- A cable chain lies in this tray behind a robot's beam and rolls out along it at every stroke.
- Chain: 64 mm wide, 42 mm high, about 3 kg/m with its cables.
- Datum: the end face of the chain's fixed end bracket, 62 mm short of that bracket's pivot, lengths counted along the tray. The chain's loop reaches 1310 mm at the end of travel.
- The fixed end is held by two M5 screws from below, at 25 mm, 24 mm apart across.
- Three brackets carry the tray at -105, 175 and 1230 mm. Each is 40 mm wide and has two M5 threads, 76 mm apart across.
- The chain must not wander off sideways.
- 60 a year, indoors, in view.

The long gap between brackets, 1055 mm, decides the section. A flat strip 3 mm thick would sag about 17 mm there under chain and own weight. With both edges bent up to 30 mm it sags about 0.15 mm, and the same lips keep the chain from wandering.

So the tray is a channel of 3 mm DC01, laser-cut, bent twice and powder-coated. It is 110 mm wide outside, which leaves the chain 20 mm on each side and lets the bracket screws stand 76 mm apart on the flat floor.

It runs from -135 to 1327 mm. That covers the first bracket and ends 17 mm past the loop's furthest point. The lips taper to 12 mm at the far end. All holes are cut with the blank, 5.5 mm for M5.

CAD program (CadQuery, mm):

```python
"""Traverse tray.

x runs along the tray; the end face of the chain's fixed end bracket, from which the brief counts, lies at x = 1215. y = 0 is the tray's middle and z = 0 its underside.
"""

import cadquery as cq

CLEARANCE = {5: 5.5}
CHAIN_END = 25
CHAIN_HOLE_PITCH = 24
TRAY_T, TRAY_LIP = 3, 30
TRAVERSE_TRAY_W, TRAVERSE_TRAY_FROM, TRAVERSE_TRAY_TO = 110, 1080, 2542
TRAY_BRACKET_XS = (1110, 1390, 2445)
TRAY_SCREW_PITCH = 76
TRAVERSE_CHAIN_FIXED_X = 1215

half, end = TRAVERSE_TRAY_W / 2, TRAVERSE_TRAY_TO
inside = 1.5 * TRAY_T

# The bent sheet
tray = (
    cq.Workplane("YZ", origin=(TRAVERSE_TRAY_FROM, 0, 0))
    .polyline([
        (-half, TRAY_LIP),
        (-half, 0),
        (half, 0),
        (half, TRAY_LIP),
        (half - TRAY_T, TRAY_LIP),
        (half - TRAY_T, TRAY_T),
        (-half + TRAY_T, TRAY_T),
        (-half + TRAY_T, TRAY_LIP),
    ])
    .close()
    .extrude(end - TRAVERSE_TRAY_FROM)
    .edges("|X and >>Z[1]")
    .fillet(inside)
    .edges("|X and <Z")
    .fillet(inside + TRAY_T)
)

# The lips slope down at the far end
slope = (
    cq.Workplane("XZ")
    .polyline([(end, 12), (end, TRAY_LIP), (end - 60, TRAY_LIP)])
    .close()
    .extrude(half, both=True)
)

# Screw holes for the tray's brackets and the chain's fixed end
bracket_holes = [(x, y) for x in TRAY_BRACKET_XS for y in (-TRAY_SCREW_PITCH / 2, TRAY_SCREW_PITCH / 2)]
chain_holes = [(TRAVERSE_CHAIN_FIXED_X + CHAIN_END, y) for y in (-CHAIN_HOLE_PITCH / 2, CHAIN_HOLE_PITCH / 2)]
holes = (
    cq.Workplane("XY")
    .pushPoints(bracket_holes + chain_holes)
    .circle(CLEARANCE[5] / 2)
    .extrude(TRAY_T)
)

result = tray.cut(slope).cut(holes)
```
